Two gear motors drive a pool robot from inside a dry housing, 3 m under water. This part holds one motor, closes its opening and seals its shaft. 40,000 a year.

Datum: the motor's face, z outward.

- **Motor:** 36 mm across, 1.5 N m, about 0.4 kg. Centring boss 15.9 mm, 2.5 high; four M3 threads on a 28 mm circle; shaft 8 mm.
- **Motor's screws:** four self-sealing M3 × 8, pan head, with an O-ring under the head.
- **Seals:** two lip seals, 8 × 16 × 5 mm, one behind the other.
- **Housing:** its end face is at z = 0. The bore is 42.4 to 42.6 mm, with a recess of 46 mm from z −4 to 0 for an O-ring of 42 × 2.5. Three 3.2 mm pilot holes lie on a radius of 29 mm, at 60°, 180° and 300°.
- **Room:** a pinion's hub turns 14.8 mm from the motor's face.

The motor is fixed to this part first, and both go into the housing together.

Motor boss and seals share one bore, so the shaft runs true in its lips. The boss centres in the first 2.7 mm. A 1 mm shoulder then stops the seals at 3.7 mm, and two of them fill the bore to 13.7. The cap ends at 14.3, half a millimetre short of the pinion. The wall round the seals is 2.8 mm at the shoulder and 2.5 where the bore's lead-in starts.

A spigot 42 mm across and 8 deep enters the housing and carries the O-ring. The recess leaves 2 mm for the 2.5 mm cord, a squeeze of a fifth. Inside, the spigot clears the motor by 0.4 mm.

The plate is 3 mm thick, with three ears for the housing's screws. At 3 m the water adds only 0.03 × 1,660 = 50 N, and pushes the cap home. The motor's torque puts 1.5/0.014/4 = 27 N on each of its screws. Their holes lead from the water into the dry housing, so these four must be the self-sealing ones; plain M3 screws would let it flood.

Glass-filled PBT takes up little water, so the seal bore keeps its size. It parts at the motor's face.

CAD program (CadQuery, mm):

```python
"""Motor cap. It carries a gear motor and its shaft seals; z runs outward from the motor's face."""

import math
import cadquery as cq

WALL = 3
DRAFT = 1  # degrees, on shells
CLEAR_D = 4.4
COLLAR_R, SPIGOT_R, CAP_SCREW_R, CAP_SCREW_ANGLES = 25.5, 21, 29, (60, 180, 300)
SEAL_OD = 16
SEAL_W = 5
SPIGOT_H, SEAL_SEAT = 2.5, 3.7  # from a motor's face: its centring boss, and the shoulder in its cap
GEAR_MOTOR_PCD = 28


def polar(radius, degrees):
    return radius * math.cos(math.radians(degrees)), radius * math.sin(math.radians(degrees))


def tan(degrees):
    return math.tan(math.radians(degrees))


def turned(points):
    """The solid of revolution about z with the corners (radius, z)."""
    return cq.Workplane("XZ").polyline(points).close().revolve(360, (0, 0, 0), (0, 1, 0))


def post(d, start, end, draft):
    """A round boss along z that has its size at start and narrows toward end."""
    return turned([(0, start), (d / 2, start), (d / 2 - (end - start) * tan(draft), end), (0, end)])


r, mouth = SEAL_OD / 2, SEAL_SEAT + 2 * SEAL_W + 0.6
spigot = [(18.4, 0), (SPIGOT_R, 0), (SPIGOT_R, -4), (SPIGOT_R - 0.1, -7), (SPIGOT_R - 0.8, -8), (18.5, -8)]
section = [(0, 0), (r, 0), (r, SPIGOT_H + 0.2), (r - 2, SPIGOT_H + 0.2), (r - 2, SEAL_SEAT), (r - 0.1, SEAL_SEAT), (r, mouth - 1), (r + 0.35, mouth), (0, mouth)]

cap = (
    cq.Workplane("XY")
    .circle(COLLAR_R)
    .extrude(WALL)
    .pushPoints([polar(CAP_SCREW_R - 3, angle) for angle in CAP_SCREW_ANGLES])
    .circle(8)
    .extrude(WALL)
    .union(turned(spigot))
    .union(post(SEAL_OD + 5.4, WALL, mouth, DRAFT))
    .cut(turned(section))
)
cap = (
    cap.copyWorkplane(cq.Workplane("XY", origin=(0, 0, WALL)))
    .polarArray(GEAR_MOTOR_PCD / 2, 45, 360, 4)
    .hole(2 * 1.6)
    .pushPoints([polar(CAP_SCREW_R, angle) for angle in CAP_SCREW_ANGLES])
    .hole(CLEAR_D)
)

result = cap
```
